Seven live wires enter a motor drive through a port in its plastic end wall. We need a guard that keeps 12 mm fingers off the clamps behind, even where a wire is missing. It comes off forwards by hand with the wires connected.

Heights run forward from the port's sill, widths from its middle, depths inward from the wall's outer face.
- Port: 85 mm wide, 88.6 above height 29.8, open at the front rim at 32.
- Wall: 1.6 thick at the rim, 1.9 at height -6. Outside, 44.4 to 54.5 from the middle on each side, it has a groove 0.9 deep at height -0.8, with flanks of 28° below and 55° above.
- Wires: pitch 10.16, up to 8 thick, centred at height 8.1.
- Inside: partitions 89.7 apart to depth 5, then 88.1. Guide ribs 79.7 apart start at 11.1, terminals at 17.2.
- Earth lugs end at height -11.

It must not feed a fire. 40,000 a year.

The guard slides in over connected wires, so its seven arches are open toward the sill. At 8.3 mm wide they pass an 8 mm wire and still stop a 12 mm finger when empty. Their tops, at height 13, clear the insulation by 0.9 mm.

I mould it in PC-ABS V0. A 1.25 mm face lies outside the wall and four tongues run behind it, so it cannot be pulled off outwards. Windows in the face let the tool form the tongues without slides. Above the arches the face closes the port, and a box of 1.5 mm ribs stiffens it.

Two strips of the face, freed by the lower windows, act as spring tabs. Their noses reach 0.8 mm into the grooves, with 28° for an easy way in and 55° to hold. Bent by that much, 12.1 mm from the root, a tab strains 1.5 × 1.25 × 0.8 / 12.1² = 1.0 %, which PC-ABS stands. Two hooks over the rim stop the guard.

CAD program (build123d, mm):

```python
"""Cable guard. Z runs forward, with the port's sill at 92; Y runs inward from the wall's outer face."""

import math
from build123d import *

def span(middle, size):
    return (middle - size / 2, middle + size / 2)


def grown(ends, by):
    return (ends[0] - by, ends[1] + by)


def mid(ends):
    return (ends[0] + ends[-1]) / 2


def both(ends, about=0):
    """A span and its mirror image."""
    return [ends, (2 * about - ends[1], 2 * about - ends[0])]


DRAFT = 0.5
ROOT_R = 0.8
RIM = 124
END_WALL = 1.6
GUIDE_X = (40.2, 45)
PORT_SILL = 92
GUARD_WIDTH, GUARD_BOX, GUARD_DEPTH, GUARD_Z, GUARD_WALL = 108, 88, 10.8, (89, 123.3), 1.5
GUARD_FACE_Y, GUARD_HOOK_X = (-1.4, -0.15), (49, 54)
GUARD_RIB_XS = (-41.4, 0, 32, 41.4)
GUARD_SHELF_ZS = (106, 111.5)
GUARD_LIP = 0.9
GUARD_STEP_X = -14.4
GUARD_ARCH, ARCH_TOP = 8.3, 105  # for a wire of 16 mm2 that is clamped under its bar
GUARD_TONGUE_X, GUARD_TONGUE_Y, GUARD_TONGUE_ZS, TONGUE_PLAY, TONGUE_LEAD_IN = (41.85, 44.6), (2.05, 3.45), [(86, 103), (113, 119)], 0.3, (0.8, 2.5)
TAB_X = (GUARD_TONGUE_X[1] + TONGUE_PLAY, GUARD_WIDTH / 2)
DETENT, DETENT_WIDTH, DETENT_LAND, DETENT_RAMPS = 0.8, 4, (91.1, 91.3), (28, 55)  # their noses go in easily and hold hard
POLE_PITCH = 10.16
MOTOR_POLES = [(POLE_PITCH * (k - 3), 27) for k in range(7)]
PLANES = {"X": (Plane.YZ, Vector(1, 0, 0)), "Y": (Plane.XZ, Vector(0, 1, 0)), "Z": (Plane.XY, Vector(0, 0, 1))}


def rects(us, vs, radius=0):
    """A rectangle for each pair of spans; us and vs are one span or a list of them."""
    with BuildSketch() as sketch:
        for u in us if isinstance(us, list) else [us]:
            for v in vs if isinstance(vs, list) else [vs]:
                with Locations((mid(u), mid(v))):
                    Rectangle(u[1] - u[0], v[1] - v[0])
        if radius:
            fillet(sketch.vertices(), radius)
    return sketch.sketch


def outline(corners):
    """A polygon; a third number rounds that corner."""
    with BuildSketch() as sketch:
        Polygon(*[corner[:2] for corner in corners], align=None)
        for radius in sorted({corner[2] for corner in corners if len(corner) == 3}):
            places = [corner[:2] for corner in corners if corner[2:] == (radius,)]
            fillet([v for v in sketch.vertices() if any(math.dist((v.X, v.Y), place) < 1e-4 for place in places)], radius)
    return sketch.sketch


def nose(foot, crest, land, ramps):
    """A detent's side view: from the foot to a land at the crest, with a ramp of so many degrees below and above."""
    below, above = (abs(crest - foot) / math.tan(math.radians(ramp)) for ramp in ramps)
    return outline([(foot, land[0] - below), (crest, land[0]), (crest, land[1]), (foot, land[1] + above)])


def pad(sketch, start, end, axis="Z", lean=0, mode=Mode.ADD, radius=0):
    """Extrudes a sketch from start to end along an axis; its sides draw in by lean degrees on the way, and radius rounds its far edges."""
    plane, way = PLANES[axis]
    root = Plane(origin=way * start, z_dir=way * (end - start))
    solids = []
    for face in (Pos(root.origin) * plane.location * sketch).faces():
        solid = Solid.extrude(face, way * (end - start))
        if lean:
            solid = solid.draft([side for side in solid.faces() if abs(side.normal_at().dot(way)) < 0.5], root, lean)
        if radius:
            solid = solid.fillet(radius, solid.faces().sort_by(Axis(root.origin, root.z_dir))[-1].edges())
        solids.append(solid)
    add(solids, mode=mode)


def pocket(sketch, start, end, axis="Z", lean=0, radius=0):
    pad(sketch, start, end, axis, lean, Mode.SUBTRACT, radius)


def detent(play=0):
    """The nose on each of the guard's tabs; with play, its groove in the base"""
    return nose(GUARD_FACE_Y[1], DETENT + play, grown(DETENT_LAND, play / 2), DETENT_RAMPS)


def guard_windows():
    """The mould forms the tongues through them, and the lower two free the spring tabs"""
    with BuildSketch() as sketch:
        add(rects(both([x + TONGUE_PLAY for x in GUARD_TONGUE_X]), [grown(zs, TONGUE_PLAY) for zs in GUARD_TONGUE_ZS]))
        add(rects(both(grown(GUARD_TONGUE_X, TONGUE_PLAY)), (GUARD_TONGUE_ZS[0][0] - TONGUE_PLAY, PORT_SILL + 1)))
    return sketch.sketch


top, under, back = GUARD_Z[1], GUARD_Z[1] - GUARD_WALL, GUARD_FACE_Y[1]
shelves, (outer, inner) = [*GUARD_SHELF_ZS, top - GUARD_WALL / 2], GUARD_TONGUE_Y
cells = [[grown(ends, -GUARD_WALL / 2) for ends in zip(walls, walls[1:])] for walls in (GUARD_RIB_XS, shelves)]
with BuildPart() as part:
    pad(rects(span(0, GUARD_WIDTH), (GUARD_Z[0], top - 0.8)), *GUARD_FACE_Y, "Y")
    pad(rects(span(0, GUARD_BOX), (under, top)), back, GUARD_DEPTH, "Y", DRAFT)
    pocket(rects((GUARD_STEP_X, GUARD_BOX), (top - 0.3, RIM)), back, GUARD_DEPTH, "Y", -DRAFT)
    pad(rects(span(0, 2 * GUARD_RIB_XS[-1] + GUARD_WALL), (shelves[0] - GUARD_WALL / 2, shelves[-1])), back, GUARD_DEPTH, "Y", DRAFT)
    pocket(rects(*cells, ROOT_R), GUARD_DEPTH, back, "Y", DRAFT, 0.5)
    pad(rects(span(0, 2 * GUIDE_X[0] - 1), span(shelves[0], GUARD_WALL - 0.3)), GUARD_DEPTH, GUARD_DEPTH + GUARD_LIP, "Y")
    # Tapered tongues run behind the base's end wall; the lower ones stand on ribs and bear the tabs' push
    pad(rects(both(span(GUARD_RIB_XS[-1], GUARD_WALL)), (PORT_SILL + 1, shelves[0])), back, inner, "Y", DRAFT)
    for low, high in GUARD_TONGUE_ZS:
        for xs in both(GUARD_TONGUE_X):
            pad(outline([(outer, high), (outer, low + TONGUE_LEAD_IN[1]), (outer + TONGUE_LEAD_IN[0], low), (inner, low), (inner, high)]), *xs, "X")
    pocket(guard_windows(), *GUARD_FACE_Y, "Y")
    # Hooks lie over the base's rim
    pad(rects(both(GUARD_HOOK_X), GUARD_FACE_Y), top - 1, RIM + 1.4)
    pad(rects(both(GUARD_HOOK_X), (GUARD_FACE_Y[0], END_WALL + 0.2)), RIM + 0.2, RIM + 1.4)
    # Two spring tabs click into the base's end wall
    for xs in both(TAB_X):
        pad(detent(), *span(mid(xs), DETENT_WIDTH), "X")
    # An arch for each wire
    pocket(rects([span(x, GUARD_ARCH) for x, _ in MOTOR_POLES], (GUARD_Z[0] - 5, ARCH_TOP), 3), *GUARD_FACE_Y, "Y")

result = part.part
```
